The upper half of a 3 m harbour catamaran's port hull carries its fittings in sun and salt water. Positions run aft from the bow, out from the centreline, up from the keel. It meets the lower half at height 360, from x 30 to 2,982: outboard 705; inboard 643 at the bow, 586 from x 164 to 840, 419 from x 1,050. The deck lies at 610.

Beams bolt on inboard at x 1,455, 1,975 and 2,575, height 520 (four M10, 72 × 40), bringing 450 N m each. Rollers bolt on outboard at x 138 and 2,866, height 456 (four M8, 40 × 76), bringing 5 kN in a bump. Deck fittings stand at 410/647, 2,905/647 and 2,775/477 (M8, 62 × 40) and 1,200/506 (M10). A 360 × 130 battery drops in at 1,602/585, under a stretch-on 446 × 196 cover centred on 1,628/570.

Smaller fittings need holes too. Outboard: two fenders (two M8 each, 180 apart about x 705 and 2,375, height 432), a sidelight's cable (6.6 mm hole at x 900, height 572) and an 86 mm service port (x 340, height 440). Inboard: a guide screen (M6 at x 85 and 625, heights about 395 and 435), two M20 cable glands (x 1,735 and 1,775, height 550) and an M26 bilge outlet (x 1,865, height 520). On deck: switch, charge socket and buzzer (M26 at 1,295/612, 1,360/612 and 1,180/612), an M20 vent (1,330/560), a tread plate (4.2 mm tapping screws at x 2,006, 2,342 and 2,636, 457 and 667 out) and four hatch clips (x 1,251 and 1,865, 506 and 636 out; M4 at 1,251/506, the others 4.2 mm tapping screws). We need twelve a year and can't laminate.

A shell of this size, twelve times a year and without laminating, points to vacuum forming over a one-sided tool. ASA keeps its strength in sunlight. The wall is 5 mm as formed. The sides, 6.3 m round and 0.25 m high, add 1.6 m² to a sheet that measures 3.15 × 0.49 m = 1.5 m² with 100 mm free round the tool. It thins to about half, so it has to start at 10 mm. The sides thin more than the deck, and their thickness is still to be measured on the first forming.

The sides lean in 2° from the joint to the deck, about 9 mm a side over 250 mm, so the forming comes off its tool. Edges between sides and deck are rounded to 18 mm, which keeps the sheet from thinning sharply there.

The hatch is formed in one with the deck: a coaming stands 22 mm above it, so the cover has a lip to grip and deck water stays out. Its opening is about 433 × 183 mm, which passes the battery upright.

The shell is cut off level at the joint and at the coaming's top. All holes are drilled in one jig, including those for fenders, cables and deck gear, so that beams and rollers line up. Plates behind the 5 mm wall have to spread the rollers' 5 kN.

Plates alone don't hold the rollers or the beams. A beam's 450 N m pulls on joint and deck with 450 / 0.25 = 1.8 kN, and under a plate 72 mm high that bends the wall with 1.8 kN × 124 mm = 223 N m. Over 300 mm of wall this is 223,000 / (300 × 5² / 6) = about 180 MPa; ASA yields at about 45. A roller's 5 kN on a plate 120 mm high gives 5 kN × 96 / 250 × 94 mm = 180 N m, or 144 MPa. So each beam needs a 6 mm bulkhead bonded across the hull 64 mm ahead of its middle, and a 3 mm aluminium knee from there to its screws, under a 12 mm tapped plate. Each roller's plate needs a level 12 mm ASA knee, bonded to the inboard side and to the stem or transom.

The model, in build123d:

```python
"""Port topside. x runs aft from the bow and z up from the keel; y runs to starboard, so this port part lies at negative y."""

import math
from functools import cache
from build123d import *

HULL_WALL, HULL_DRAFT, HULL_EDGE = 5, 2, 18
OUTER_B, INNER_B = 705, 419  # at the sheer joint
SHEER_Z, DECK_Z = 360, 610
STEM_X, TRANSOM_X = 30, 2982
FUNNEL_ANGLE, SHOULDER_X, SHOULDER_R, BOW_B = 23, 164, 100, 586  # the inboard side flares from the stem to a slim bow
HOLLOW_X, HOLLOW_R, KNEE_X, KNEE_R = 840, 300, 1050, 170  # and fills out again further aft
KNUCKLE_Z, BOW_FLARE, SIDE_FLARE = 345, 10, 15  # the lower half's inboard side leans in below the knuckle; this half lies above it
PLUG_X = 340
PLUG_Z = 440
PLUG_HOLE = 86
COAMING_X, COAMING_B, COAMING_L, COAMING_W, COAMING_H, COAMING_R = 1628, 570, 446, 196, 22, 40  # battery hatch
WELL_X = 410
CLEAR = {3: 3.4, 4: 4.5, 5: 5.5, 6: 6.6, 8: 9, 10: 11}
PILOT = {4.2: 3.4, 4.8: 3.9}  # for tapping screws
LARGE_GLAND_D = 20
FITTING_PLAY = 0.5  # of a threaded fitting in its hole
GLUE = 0.2
SLOPE = math.tan(math.radians(HULL_DRAFT))
BEAM_X = (1455, 1975, 2575)
BEAM_Z = 520
PORTAL_X = 1200
PORTAL_B = 506
PATTERN = {8: (62, 40), 10: (72, 40)}
FORK_SCREWS = (40, 76)
DECK_GEAR_B = 612
SWITCH_X = 1295
INLET_X = 1360
BUZZER_X = 1180
VENT_X = 1330
VENT_B = 560
WALL_GLAND_X, WALL_GLAND_Z = (1735, 1775), 550  # trunk cable, pod cable
OUTLET_X = 1865
OUTLET_Z = 520
OUTLET_D = 26
FENDER_X = (705, 2375)
FENDER_Z = 432
FENDER_SCREWS = 180
ROLLER_X = (36, 2968)
ROLLER_Z = 456
ROLLER_REACH = 102
BOLLARD_X = (WELL_X, 2905)
BOLLARD_B = 647
SIDELIGHT_X = 900
SIDELIGHT_Z = 572
SCREEN_Z = (-180, 110)
SCREEN_ROWS = (35, 75)
SCREEN_FEET, SCREEN_FOOT, SCREEN_APEX = (55, 430), 62, (326, -230)  # from the bow's shoulder
TREAD_SCREWS = [(x, b) for x in (2006, 2342, 2636) for b in (457, 667)]
RIB_X = (1248, 1862)
RIB_T = 6
CLIP_B = (PORTAL_B, 636)
LEG_B = 477
LEG_SCREWS_X = 2775


def rounded(corners, inset=0):
    """A face through corners (x, y) or (x, y, radius), drawn in by inset all round."""
    spots = [Vector(c[0], c[1]) for c in corners]
    hand = math.copysign(1, sum(a.cross(b).Z for a, b in zip(spots, spots[1:] + spots[:1])))
    stops = []
    for k, corner in enumerate(corners):
        come, go = (spots[k] - spots[k - 1]).normalized(), (spots[(k + 1) % len(spots)] - spots[k]).normalized()
        turn = math.atan2(come.cross(go).Z, come.dot(go))
        left = Vector(-(come + go).Y, (come + go).X).normalized()
        at = spots[k] + left * (hand * inset / math.cos(turn / 2))
        radius = corner[2] - inset * hand * math.copysign(1, turn) if len(corner) > 2 and corner[2] else 0
        leg = radius * math.tan(abs(turn) / 2)
        stops.append((at - come * leg, at + left * math.copysign(radius / math.cos(turn / 2) - radius, turn), at + go * leg) if radius > 0 else (at,))
    edges = []
    for here, then in zip(stops, stops[1:] + stops[:1]):
        edges += [Edge.make_three_point_arc(*here)] if len(here) > 1 else []
        edges += [Edge.make_line(here[-1], then[0])] if (here[-1] - then[0]).length > 1e-5 else []
    face = Face(Wire(edges))
    return face if face.normal_at().Z > 0 else -face


def oblong(length, width, radius=0, x=0, y=0):
    """The corners of a rectangle about (x, y)."""
    return [(x + i * length / 2, y + j * width / 2, radius) for i, j in ((-1, -1), (1, -1), (1, 1), (-1, 1))]


def across(face, half=1500):
    """A side view (x, z) drawn out across the boat."""
    return Solid.extrude(Plane.XZ.offset(-half) * face, (0, -2 * half, 0))


def drafted(plan, base, top, wall=0, draft=HULL_DRAFT):
    """A plan that narrows by its draft from the height base to the height top."""
    face = Pos(0, 0, base) * rounded(plan, wall)
    return Solid.extrude_taper(face if top > base else -face, (0, 0, top - base), draft)


def port(corners):
    return [(c[0], -c[1], *c[2:]) for c in corners]


def leaned(z, flare):
    """How far the inboard side is drawn in under the knuckle, beyond its draft."""
    return max(KNUCKLE_Z - z, 0) * (math.tan(math.radians(flare)) - SLOPE)


def hull_plan(fore, aft, fore_r=0, aft_r=0, z=SHEER_Z):
    """The port hull's outline between two stations, at the height z but without its draft."""
    funnel, hollow = math.tan(math.radians(FUNNEL_ANGLE)), (BOW_B - INNER_B) / (KNEE_X - HOLLOW_X)
    slim, inner = BOW_B + leaned(z, BOW_FLARE), INNER_B + leaned(z, SIDE_FLARE)
    side = [(KNEE_X - (slim - inner) / hollow, slim, HOLLOW_R), (SHOULDER_X - (slim - BOW_B) / funnel, slim, SHOULDER_R)]
    bow = [(KNEE_X, inner, KNEE_R), *side, (fore, BOW_B + (SHOULDER_X - fore) * funnel, fore_r)] if fore < SHOULDER_X else [(fore, inner, fore_r)]
    return port([(fore, OUTER_B, fore_r), (aft, OUTER_B, aft_r), (aft, inner, aft_r), *bow])


def hull_form(profile, far_z, wall, rim):
    """A hull half's outside, or its inside: the side view cut by the drafted plan, with round edges. rim: how far it runs on past the sheer."""
    near_z = SHEER_Z + math.copysign(rim, SHEER_Z - far_z)
    with BuildPart() as form:
        if far_z < KNUCKLE_Z:
            loft([Pos(0, 0, z) * rounded(hull_plan(-20, 3100, z=z), wall + (SHEER_Z - z) * SLOPE) for z in (near_z, KNUCKLE_Z, far_z)], ruled=True)
        else:
            add(drafted(hull_plan(-20, 3100), near_z, far_z, wall - rim * SLOPE))
        add(across(rounded(profile, wall)), mode=Mode.INTERSECT)
        sides = [f for f in form.faces() if abs(f.normal_at().Y) > 0.5]
        rims = [e for f in sides for e in f.edges() if sum(e.is_same(k) for g in sides for k in g.edges()) == 1]
        fillet([e for e in rims if abs(e.center().Z - near_z) > 1], HULL_EDGE - wall)
    return form.part


@cache
def topside_form(wall=0, rim=0):
    lean = (DECK_Z - SHEER_Z) * math.tan(math.radians(HULL_DRAFT))
    side = [(STEM_X - 2.5, SHEER_Z - 40), (TRANSOM_X + 1, SHEER_Z - 40), (TRANSOM_X - lean, DECK_Z, 26), (STEM_X + lean - 1, DECK_Z, 26)]
    with BuildPart() as form:
        add(hull_form(side, DECK_Z + 10, wall, rim))
        add(drafted(oblong(COAMING_L, COAMING_W, COAMING_R, COAMING_X, -COAMING_B), DECK_Z - 20, DECK_Z + 50, wall))
        deck = form.faces().filter_by(Plane.XY).filter_by_position(Axis.Z, DECK_Z - wall - 0.1, DECK_Z - wall + 0.1)[0]
        fillet(deck.inner_wires()[0].edges(), 5 + wall)
    return form.part


def four(length, width, x=0, y=0):
    return [c[:2] for c in oblong(length, width, 0, x, y)]


def seat(side, at, up=(0, 0, 1), ahead=(1, 0, 0)):
    """A place on one side (-1 port, 1 starboard): its origin, z axis and x axis, each as (x, outboard, z)."""
    origin, z, x = (Vector(v[0], side * v[1], v[2]) for v in (at, up, ahead))
    return Plane(origin, x_dir=x, z_dir=z).location


def on_outer(side, x, z, out=0):
    return seat(side, (x, OUTER_B - (z - SHEER_Z) * SLOPE, z), (0, 1, SLOPE)) * Pos(0, 0, out)


def on_inner(side, x, z):
    return seat(side, (x, INNER_B + (z - SHEER_Z) * SLOPE, z), (0, -1, SLOPE))


def pattern(place, size, up=0):
    return [place * Pos(x, y, up) for x, y in four(*PATTERN[size])]


def sink(diameter, places, depth=400, above=None):
    """Holes down the z axis of each place; without a depth, right through."""
    above = depth if above is None and depth == 400 else above or 0
    with Locations(*[(p if isinstance(p, Location) else Pos(*p)) * Pos(0, 0, above) for p in places]):
        Cylinder(diameter / 2, depth + above, align=HANGING, mode=Mode.SUBTRACT)


HANGING = (Align.CENTER, Align.CENTER, Align.MAX)


def fork_place(side, end):
    """The middle of a roller fork's web; end is 0 at the bow, 1 at the stern."""
    return on_outer(side, ROLLER_X[end] + ROLLER_REACH * (1 - 2 * end), ROLLER_Z) * Rot(0, 0, 180 * end)


def fork_screws(side, end, out=0):
    return [fork_place(side, end) * Pos(x, y, out) for x, y in four(*FORK_SCREWS)]


def deck_places(side):
    """Where screws go down into backing plates: the two bollards, the arch leg and the portal."""
    return [seat(side, (x, BOLLARD_B, DECK_Z)) for x in BOLLARD_X] + [seat(side, (LEG_SCREWS_X, LEG_B, DECK_Z)), seat(side, (PORTAL_X, PORTAL_B, DECK_Z), ahead=(0, 1, 0))]


def clip_places(side):
    return [seat(side, (x + RIB_T / 2, b, DECK_Z), ahead=(0, 1, 0)) for x in RIB_X for b in CLIP_B]


def screen_place(side):
    """The bow's shoulder at the sheer. z runs up the line in which the funnel's face meets the bow's inboard side."""
    up = Vector(SLOPE * math.tan(math.radians(FUNNEL_ANGLE) / 2), SLOPE, 1)
    return seat(side, (SHOULDER_X, BOW_B, SHEER_Z), tuple(up), tuple(up.cross(Vector(0, -1, SLOPE))))


def screen_path():
    """The starboard screen's corners, from aft: a foot on the inboard side, the apex, a foot on the funnel."""
    turn = math.acos((math.cos(math.radians(FUNNEL_ANGLE)) + SLOPE ** 2) / (1 + SLOPE ** 2))
    fore, aft = SCREEN_FEET
    return [(aft + SCREEN_FOOT, 0), (aft, 0), SCREEN_APEX, *[(-s * math.cos(turn), s * math.sin(turn)) for s in (fore, fore + SCREEN_FOOT)]]


def screen_face(side, number, height=sum(SCREEN_Z) / 2):
    """The middle of one of the screen's four flats, in the screen's frame; x is up, z points into the channel."""
    (x0, y0), (x1, y1) = screen_path()[number:number + 2]
    return seat(side, ((x0 + x1) / 2, (y0 + y1) / 2, height), (y0 - y1, x1 - x0, 0), (0, 0, 1))


def screen_screws(side, heights=SCREEN_ROWS):
    return [screen_place(side) * screen_face(side, foot, height) for foot in (0, 3) for height in heights]


def fender_screws(side):
    return [on_outer(side, x + k * FENDER_SCREWS / 2, FENDER_Z) for x in FENDER_X for k in (-1, 1)]


def deck_screws(side):
    """Tapping screws; the first clip is left out, since it has an M4 machine screw."""
    return [seat(side, (x, b, DECK_Z)) for x, b in TREAD_SCREWS] + clip_places(side)[1:]


def deck_gear(side):
    """The main switch, the charge socket and the bilge buzzer."""
    return [seat(side, (x, DECK_GEAR_B, DECK_Z)) for x in (SWITCH_X, INLET_X, BUZZER_X)]


def vent_place(side):
    return seat(side, (VENT_X, VENT_B, DECK_Z))


def topside_holes(side):
    """Diameter, and the places that have it."""
    *small, portal = deck_places(side)
    return {
        CLEAR[10]: [p for at in [portal] + [on_inner(side, x, BEAM_Z) for x in BEAM_X] for p in pattern(at, 10)],
        CLEAR[8]: [p for at in small for p in pattern(at, 8)] + fork_screws(side, 0) + fork_screws(side, 1) + fender_screws(side),
        CLEAR[6]: screen_screws(side) + [on_outer(side, SIDELIGHT_X, SIDELIGHT_Z)],
        PILOT[4.2]: deck_screws(side),
        CLEAR[4]: clip_places(side)[:1],
        LARGE_GLAND_D + FITTING_PLAY: [on_inner(side, x, WALL_GLAND_Z) for x in WALL_GLAND_X] + [vent_place(side)],
        OUTLET_D + FITTING_PLAY: [on_inner(side, OUTLET_X, OUTLET_Z), *deck_gear(side)],
        PLUG_HOLE: [on_outer(side, PLUG_X, PLUG_Z)],
    }


@cache
def make_port_topside():
    with BuildPart() as topside:
        add(topside_form())
        add(topside_form(HULL_WALL), mode=Mode.SUBTRACT)
        split(bisect_by=Plane.XY.offset(DECK_Z + COAMING_H), keep=Keep.BOTTOM)
        split(bisect_by=Plane.XY.offset(SHEER_Z + 0.9 * GLUE))
        for diameter, places in topside_holes(-1).items():
            sink(diameter, places, HULL_WALL + 2, 2)
    return topside.part


result = make_port_topside()
```
